- Cables and air tubes leave the lower end of an upright drag chain, turn through a half loop and enter a box from below. This part guards them in the turn.
- Datum: middle of the chain's end; y away from the box, z up.
- The chain is 42 mm wide in y and 31 mm deep. One side lies on the box's wall; the free side, at y = 21, has two M4 threads on its middle line at z = 16 and 40. They go through the chain's 5 mm wall, and the lines lie behind it.
- The box's inlet, a 24 mm hole with a grommet of 20 mm bore, is centred at y = -47. The lines hang down to about z = -25.
- The guard rides on a fast slide and must not shake loose or chafe the lines.
- 1,200 a year.

What the lines need is a shield under and outside their loop, open toward the box so that they can be laid in. A strip of 2 mm DC01 with two 45° bends does this. It is cut by laser and powder coated.

The upright leg lies flat on the chain's free side, held by two M4 x 6 button-head screws in the chain's own threads. They reach 4 mm into the 5 mm wall, so their tips stay clear of the lines, and thread locker keeps them from shaking loose. Two screws also keep the strip from turning when the slide shakes.

Below the chain the strip slopes inward at 45° and ends in a level floor at z = -36, which reaches back to y = -39, just past the near edge of the inlet. Its upper face is at z = -34, so the lines hang about 9 mm above it.

The strip is 37 mm wide, 3 mm more than the chain on each side. Both bends have a 2 mm inner radius.

The part in FreeCAD (millimetres):

```python
"""Chain foot. Guards the lines where they turn from the arm's chain into the junction box. Origin at the chain's end."""

import FreeCAD as App
import Part
from FreeCAD import Vector

CLEAR = {4: 4.5}  # ISO 273, medium
SHEET, BEND_R = 2, 2
ARM_CHAIN_WIDTH, ARM_CHAIN_DEPTH = 42, 31
ARM_CHAIN_SCREWS = (16, 40)
ALONG_X, ALONG_Y = Vector(1, 0, 0), Vector(0, 1, 0)


def folded(path, start, end, t=SHEET, r=BEND_R):
    """Sheet that lies to the left of a path, with an inner radius r at each bend."""
    path = [Vector(start, y, z) for y, z in path]
    ways = [(b - a).normalize() for a, b in zip(path, path[1:])]
    near, far, bends = [], [], []
    for p, before, after in zip(path, ways[:1] + ways, ways + ways[-1:]):
        turn = before.cross(after).x
        left = (ALONG_X.cross(before) + ALONG_X.cross(after)) * (1 / (1 + before.dot(after)))
        q = p + left * t
        near.append(p)
        far.append(q)
        if abs(turn) > 1e-6:
            radii = (r + t, r) if turn > 0 else (r, r + t)
            bends += [(p, radii[0]), (q, radii[1])]

    corners = near + far[::-1]
    profile = Part.Face(Part.makePolygon(corners + corners[:1]))
    sheet = profile.extrude(ALONG_X * (end - start))
    for corner, radius in bends:
        middle = corner + ALONG_X * ((end - start) / 2)
        edges = [e for e in sheet.Edges if (e.CenterOfMass - middle).Length < 1e-3]
        sheet = sheet.makeFillet(radius, edges)
    return sheet


side = ARM_CHAIN_WIDTH / 2
width = ARM_CHAIN_DEPTH + 6
part = folded([(-side - 18, -36), (-6, -36), (side + SHEET, -7), (side + SHEET, 52)], -width / 2, width / 2)
for z in ARM_CHAIN_SCREWS:
    part = part.cut(Part.makeCylinder(CLEAR[4] / 2, SHEET + 2, Vector(0, side - 1, z), ALONG_Y))

result = part
Part.show(result)
```
